The lifting arm of a 250 kg manipulator has two parallel steel box bars, each swinging on a horizontal pivot at its inner end. Design the body that joins one bar to its pivot bearings. Measure from the pivot axis and the arm's mid-plane. Two sealed roller bearings, 80 mm outside and 28 wide, have their outer faces 215 mm to each side. Between them runs a distance tube with guide rings 70 mm across. The bar is 240 wide and 120 deep with 5 mm walls; it is centred on the axis, and its end is cut to suit. On one bar, two 10 mm tail plates flank it and are cut to suit as well. The pivot carries up to 55 kN across its axis, or 5 kN m of twist about the bar's length when the arm is folded sideways. The outer rings must not creep. Indoors, damp; 200 a year.

The two bearings need seats in line, 402 mm apart at their centres, so one long turned body carries both. Over that distance the 5 kN m twist becomes only 12.4 kN at each bearing.

S355 welds well to the bar. The outside is 108 mm: it leaves 14 mm of wall round each bearing and stays 6 mm inside the bar's top and bottom faces, where the weld can lie. The length is 430, flush with the bearings.

Each seat is 28 deep and bored to N7, 0.009 to 0.039 under the ring's 80 mm, the usual fit for a ring that is pressed in and must not creep. The seats are finished after welding, which would otherwise pull them out of round. Half of 55 kN on 80 x 28 mm is 12 MPa. Between the seats the bore is 73: the guide rings pass with 1.5 mm all round, and a 3.5 mm shoulder is left to stop each outer ring.

The part in FreeCAD (millimetres):

```python
"""Head boss, drawn on end: the pivot axis is Z, and the arm's mid-plane is z = 0."""

import FreeCAD as App
import Part
from FreeCAD import Vector

PIVOT_BRG = (40, 80, 28)  # BS2-2208-2RS
PRESS = 0.03  # each seat is drawn this much under its ring's 80; it is bored to N7, which is 0.009 to 0.039 under
UPRIGHT_Y = 225
BOSS_D = 108
BOSS_BORE = 73
SPACER_L = 10
HEAD_BOSS_L = 2 * (UPRIGHT_Y - SPACER_L)
EDGE = 1


length = HEAD_BOSS_L

seat, shoulder = PIVOT_BRG[1] - PRESS, length / 2 - PIVOT_BRG[2]

boss = Part.makeCylinder(BOSS_D / 2, length, Vector(0, 0, -length / 2))
boss = boss.cut(Part.makeCylinder(BOSS_BORE / 2, length, Vector(0, 0, -length / 2)))
for z in (-length / 2, shoulder):
    boss = boss.cut(Part.makeCylinder(seat / 2, PIVOT_BRG[2], Vector(0, 0, z)))

# Every corner is chamfered but the roots of the seats
corners = [e for e in boss.Edges if isinstance(e.Curve, Part.Circle)
           and not (abs(e.Curve.Radius - seat / 2) < 0.01 and abs(abs(e.Curve.Center.z) - shoulder) < 0.01)]

result = boss.makeChamfer(EDGE, corners)
Part.show(result)
```
